Wires pass through the middle of a robot's wrist joint inside a hollow shaft that spins at 3,400 rpm. Something must keep them off that shaft, and also carry the joint's output angle back to a sensor.

Distances run from the sensor end. The part is pressed into an aluminium flange: hole 9.96 mm in diameter, from 72.5 mm to a shoulder at 79 mm, with an 8 mm passage beyond. At 3 to 7 mm it runs in a ball bearing with a 10 mm bore. A magnet ring screws onto the first 2.5 mm with an M10 × 0.5 thread and tightens against the end. The spinning shaft's bore is 11 mm. The wires form a 4 mm bundle, tied outside both ends, which twists up to 120° each way. Some grease may reach the part. We need 400 a year.

One diameter can serve the press seat, the bearing and the thread, so this is a plain tube with no steps. At 9.99 mm outside it slides into the 10 mm bearing, is 0.03 mm oversize for the flange, and clears the spinning shaft by 0.5 mm all round.

The bore is 8 mm, like the passage beyond, so the wires meet no step. It gives the 4 mm bundle room to twist. The wall is then 1 mm, and about 0.7 mm remains under the thread, which is cut on the finished blank.

I saw it from drawn 304 tube, which resists rust without plating that would upset the fits. It is faced to 79 mm and ground outside without centres. All edges have 0.3 mm chamfers: outside they start the press fit and the bearing, inside they spare the wires' insulation.

The part in CadQuery (millimetres):

```python
"""J5 cable tube. Pressed into the output flange up to a shoulder; the other end runs in a ball bearing and is threaded for the output's code ring."""

import cadquery as cq

CLOSE_FIT = 0.01

outside, bore = 10, 8
widths = (3, 17.5, 7.5)  # flexspline's brim, bearing's outer ring, circular spline
hub_height = 9

FLANGE = 7
PILOT = 5
STANDOFF = 30
CODE_LIP = 0.5
CODE_GAP = 2

ring_top = FLANGE + widths[0] + widths[1]
spline_top = ring_top + 1 + widths[2]
face = spline_top + hub_height

board_z = -PILOT - STANDOFF
tube_start = board_z + CODE_GAP + CODE_LIP
tube_length = face + 1.5 - tube_start

tube = (
    cq.Workplane("XY")
    .circle((outside - CLOSE_FIT) / 2)
    .circle(bore / 2)
    .extrude(tube_length)
    .faces("<Z or >Z")
    .edges()
    .chamfer(0.3)
)

result = tube
```
